- Closes one end of a robot's wrist pivot and holds a tapered roller bearing's outer ring in place through a shim.
- Datum: the outer face of the wrist's ear, and the pivot axis.
- Ear bore: 61.95 mm. The 0.5 mm shim, 50 × 61.8 mm, has its outer face 10 mm inside the datum.
- Threads in the ear: four M5 on a 76 mm circle, at 45°.
- Inside, a 50 mm nut turns with the pin, whose end stands 1.5 mm outside the datum.
- Bearing thrust: up to about 4 kN outward.
- Wash-down and solvent vapour; the bearing's grease must stay in.
- 240 a year, two on each robot.

The bearing behind the cover sets its spigot. A spigot of 61.89 mm fits the ear's bore with 0.06 mm of play and reaches 10 mm in, to bear on the shim. Preload is then set by choosing the shim, not by cutting the cover.

The spigot is hollow: a 54 mm recess, 12.5 mm deep, gives the turning nut 2 mm all round and the pin's end 1 mm. That leaves 2.5 mm of closed wall outside, with no hole for water. Under the flange, bare metal on metal would let water in and grease out, and the spigot's play would stop neither. So the flange is bedded on anaerobic flange sealant, in an unbroken ring inside the screw holes, which still lets the faces meet. The sealant goes on once the shim is chosen, on faces wiped free of grease.

The flange is 88 mm across and 5 mm thick, with four 5.5 mm holes. Thrust acts about 9 mm inside the screw circle. Spread round a 67 mm circle, 4 kN bends the flange at roughly 41 MPa, which plain S235 bears easily.

All faces but the holes are round about one axis, so it is turned from bar, then drilled in a jig and painted on the outside only. Spigot and flange seat are masked: a coat of 0.05 mm would take 0.1 mm from a play of 0.06 mm, and paint under the flange would upset the preload.

The model, in build123d:

```python
"""Ear cover. Its flange is bedded on anaerobic flange sealant, inside the screw holes."""

import math
from collections import namedtuple
from build123d import *

Spot = namedtuple("Spot", "at out")          # a place on a face, and the way out of that face


def polar(radius, angle, centre=(0, 0)):
    return centre[0] + radius * math.cos(math.radians(angle)), centre[1] + radius * math.sin(math.radians(angle))


def circle(pcd, count, start=0, centre=(0, 0)):
    return [polar(pcd / 2, start + 360 * k / count, centre) for k in range(count)]


def above(z, points):
    return [Spot((x, y, z), (0, 0, 1)) for x, y in points]


CLEAR = {3: 3.4, 4: 4.5, 5: 5.5, 6: 6.6, 8: 9, 10: 11, 12: 13.5, 16: 17.5}
CUP_SEAT = 61.95
EAR_COVER = 88
EAR_COVER_THICK = 5
EAR_SPIGOT = 10
EAR_RECESS = (54, 12.5)
EAR_POINTS = circle(76, 4, 45)
PILOT_PLAY = 0.06


def place(spot, spin=0):
    across = (0, 1, 0) if abs(spot.out[0]) > 0.999 else (1, 0, 0) if abs(spot.out[0]) < 1e-9 else Vector(0, 0, 1).cross(Vector(spot.out)) if abs(spot.out[2]) < 1e-9 else (0, 1, 0)
    return Plane(spot.at, across, spot.out).location * Rot(0, 0, spin)


def turned_solid(profile):
    """A solid of revolution about z through (diameter, z)."""
    return Solid.revolve(Face(Wire.make_polygon([(d / 2, 0, z) for d, z in profile])), 360, Axis.Z)


def bore(spots, *steps, lead=0, over=0):
    """Stepped holes: each step is (diameter, depth under the face). over: they also clear what stands above the face."""
    mouth = steps[0][0] + 2 * lead
    profile, depth = [(0, over), (mouth, over)] + [(mouth, 0)] * bool(over and lead), lead
    for k, (d, to) in enumerate(steps):
        profile += [(d, -depth)] * bool(k or lead) + [(d, -to)]
        depth = to
    tool = turned_solid(profile + [(0, -depth)])
    add([place(s) * tool for s in spots], mode=Mode.SUBTRACT)


def lathe_piece(profile):
    with BuildPart() as part:
        with BuildSketch(Plane.XZ):
            Polygon(*[(d / 2, z) for d, z in profile], align=None)
        revolve(axis=Axis.Z)
    return part.part


EAR_COVER_PROFILE = [(0, EAR_COVER_THICK), (EAR_COVER - 2, EAR_COVER_THICK), (EAR_COVER, EAR_COVER_THICK - 1), (EAR_COVER, 0), (CUP_SEAT - PILOT_PLAY, 0),
                     (CUP_SEAT - PILOT_PLAY, 1 - EAR_SPIGOT), (CUP_SEAT - PILOT_PLAY - 2, -EAR_SPIGOT), (EAR_RECESS[0], -EAR_SPIGOT),
                     (EAR_RECESS[0], EAR_RECESS[1] - EAR_SPIGOT), (0, EAR_RECESS[1] - EAR_SPIGOT)]

with BuildPart() as part:
    add(lathe_piece(EAR_COVER_PROFILE))
    bore(above(EAR_COVER_THICK, EAR_POINTS), (CLEAR[5], EAR_COVER_THICK))

result = part.part
```
